Please design the foot of an insulating drive rod that moves a vacuum contact. Zero is the plane where the contact spring's upper end pushes up on your part.

The spring is 38 outside, 24 inside and 52 long as fitted. It pushes 1,760 N with the contact open and 2,430 N closed. Its lower seat slides on your part with a 20 mm bore. With the contact open, your part must hold that seat, whose skirt ends 83 below zero, against the full spring load. A lever's 10 mm pin crosses the axis 72 below zero. It rises 14 mm on a slight arc, 0.5 mm sideways, while your part rises 11 and stops. On opening, the pin must pull your part down.

Above zero the part is cast into an epoxy rod, 54 across for the first 4 mm and 40 across from 13 up. The rod's skirt, 43 wide inside, hangs 14 below zero round the spring. Nothing may reach more than 95 below zero. 3,600 a year.

The spring has to arrive already loaded, or nobody could pin the lever inside the case. So the stud is the spring's own clamp. A 40 mm flange takes the upper end, a 19.95 shank guides the seat, and an M12 end takes a washer and thin nut below the shoulder at −83. The weakest section is the 9.4 mm undercut by the thread: 1,760 N / 69 mm² = 25 MPa.

The pin runs in a cross slot 11.2 wide, which leaves room for its arc. The slot's lower end is at −77, so the pin rests on it when open and pulls the contact down from there. The slot is 25 high and leaves the pin free above.

In the resin the anchor is 22 across with a 17 mm neck, so it can't pull out, and it is knurled against turning. I turn it from C45, mill the slot and zinc it. It is 118.5 long and ends 92.5 below zero.

CAD program (FreeCAD, mm):

```python
"""Lower stud. The lever's pin rises in its slot by the contact wipe. The M12 at its end takes the nut that keeps the spring."""

import math
import FreeCAD as App
import Part
from FreeCAD import Vector


def polar(radius, angle):
    return Vector(radius * math.cos(math.radians(angle)), radius * math.sin(math.radians(angle)), 0)


def heading(way):
    return math.degrees(math.atan2(way.y, way.x))


def turned(point, angle, centre):
    return centre + App.Rotation(Vector(0, 0, 1), angle).multVec(point - centre)


def meet(a, from_a, b, from_b, side):
    """The point at these distances from a and b, left (1) or right (-1) of the way from a to b."""
    span = (b - a).Length
    return a + polar(from_a, heading(b - a) + side * math.degrees(math.acos((span**2 + from_a**2 - from_b**2) / (2 * span * from_a))))


PLAY = 0.05  # comes off every shaft and pin that runs
EDGE = 0.4  # chamfer on turned ends and bores
POLE_Y = 315
GAP, WIPE = 11, 3
PIN_SLOT, PIN_SLOT_R = 11.2, 5  # room for the arc of the lever's pin
KEEPER_Z = 14
KEEPER_WASHER = (24, 13, 2.5)
KEEPER_NUT = (18, 6, 12)
SPRING_SEAT_Z = 45
CONTACT_SPRING_LONG = 52
STUD_Z = SPRING_SEAT_Z + CONTACT_SPRING_LONG
ROD_ANCHOR = [(11, 0), (11, 6), (8.5, 8), (8.5, 12), (11, 14), (11, 19), (8, 22)]  # the end of a stud in the resin
MAIN = Vector(130, 130, 0)
MAIN_SWING = 52
ARM, ARM_ANGLE, LINK, LEVER_FRONT = 45, 207.5, 62, 137  # an arm on the main shaft swings the lever by a link
PIN_D = 10
PIVOT = Vector(262, 32, 0)
KNEE = MAIN + polar(ARM, ARM_ANGLE)
TOE, TOE_SHUT = (meet(turned(KNEE, swing, MAIN), LINK, PIVOT, LEVER_FRONT, -1) for swing in (0, MAIN_SWING))
LEVER_SWING = (heading(TOE_SHUT - PIVOT) - heading(TOE - PIVOT)) % 360
HEEL = PIVOT + polar(POLE_Y - PIVOT.x, -LEVER_SWING / 2)


def lathed(*profile):
    """A round piece from its outside (radius, z), rising."""
    outline = [(0, profile[0][1]), *profile, (0, profile[-1][1]), (0, profile[0][1])]
    section = Part.Face(Part.makePolygon([Vector(radius, 0, z) for radius, z in outline]))
    return section.revolve(Vector(0, 0, 0), Vector(0, 0, 1), 360)


pin, r, shoulder = HEEL.y - STUD_Z, 10 - PLAY / 2, KEEPER_Z - STUD_Z
nut = shoulder - KEEPER_WASHER[2]
tip = nut - KEEPER_NUT[1] - 1
stud = lathed((5, tip), (6, tip + 1), (6, nut), (4.7, nut), (4.7, shoulder), (r - EDGE, shoulder), (r, shoulder + EDGE), (r, 0), (20, 0), (20, 4), *[(radius, 4 + z) for radius, z in ROD_ANCHOR])

slot = Part.makeBox(22, PIN_SLOT, PIN_D + GAP + WIPE + 1, Vector(-11, -PIN_SLOT / 2, pin - PIN_D / 2))
slot = slot.makeFillet(PIN_SLOT_R, [e for e in slot.Edges if e.BoundBox.XLength > 1])

result = stud.cut(slot)
Part.show(result)
```
